This nut closes the stack of bearings, gear and encoder disc on a tracker's pan shaft. Take the disc's lower face as datum and measure downward along the shaft. The shaft's M15 x 1 thread runs from 0.3 to its end at 4.0, where it has a 0.7 mm lead. Screw heads that stand still begin at 4.5. A light sensor beside the disc comes within 9.9 mm of the axis.

The drive reverses with up to 0.6 N m, and the clamped faces should help to carry it, so plan for 300 N of clamping. It is tightened from below while a key holds the shaft, before the sensor is fitted. A compass sits about 10 mm away, so nothing magnetic. 300 a year.

Brass C360 is non-magnetic and cuts a clean fine thread, so the nut is turned and tapped from bar. At 19 mm across it clears the sensor by 0.4 mm, and its full round face presses on the disc.

The height is 3.5 mm, which leaves 1 mm above the fixed screw heads. The shaft's thread stops short of the disc, so the top 0.8 mm of the bore is opened to 15.3 mm. Without that relief the nut would bind on the end of the thread before it clamped. About 2.5 full turns bear: 300 N / (π x 14 x 2.5 x 0.5) is about 5.5 MPa in shear. Medium thread lock on them keeps the nut from working loose as the drive reverses.

Two flats, 17 across, are milled on the lower 1.8 mm only, where the spanner comes from. They leave 1 mm of wall outside the thread and do not touch the clamping face.

The part in build123d (millimetres):

```python
"""Ring nut. z runs up from its lower end; the disc's lower face, the brief's datum, lies on z = 3.5."""

from build123d import *

bearing_bore = 15
nut_d = 19
nut_height = 3.5
nut_flats = 17
nut_flat_height = 1.8
nut_relief = (15.3, 0.8)
UP = (Align.CENTER, Align.CENTER, Align.MIN)


def block(x, y, z, mode=Mode.ADD):
    with Locations((min(x), min(y), min(z))):
        Box(abs(x[1] - x[0]), abs(y[1] - y[0]), abs(z[1] - z[0]), align=Align.MIN, mode=mode)


def rod(at, d, length, way=(0, 0, 1), mode=Mode.ADD):
    with Locations(Plane(at, z_dir=way)):
        Cylinder(d / 2, length, align=UP, mode=mode)


def drill(points, d, depth, way=(0, 0, -1), point=False):
    for at in points:
        rod(at, d, depth, way, Mode.SUBTRACT)
        if point:
            with Locations(Plane(at, z_dir=way).offset(depth)):
                Cone(d / 2, 0, 0.18 * d, align=UP, mode=Mode.SUBTRACT)


with BuildPart() as nut:
    rod((0, 0, 0), nut_d, nut_height)
    drill([(0, 0, nut_height)], bearing_bore, nut_height)  # M15 x 1
    drill([(0, 0, nut_height)], *nut_relief)  # clears the end of the shaft's thread
    for side in (-1, 1):
        block((-nut_d, nut_d), (side * nut_flats / 2, side * nut_d), (0, nut_flat_height), Mode.SUBTRACT)

result = nut.part
```
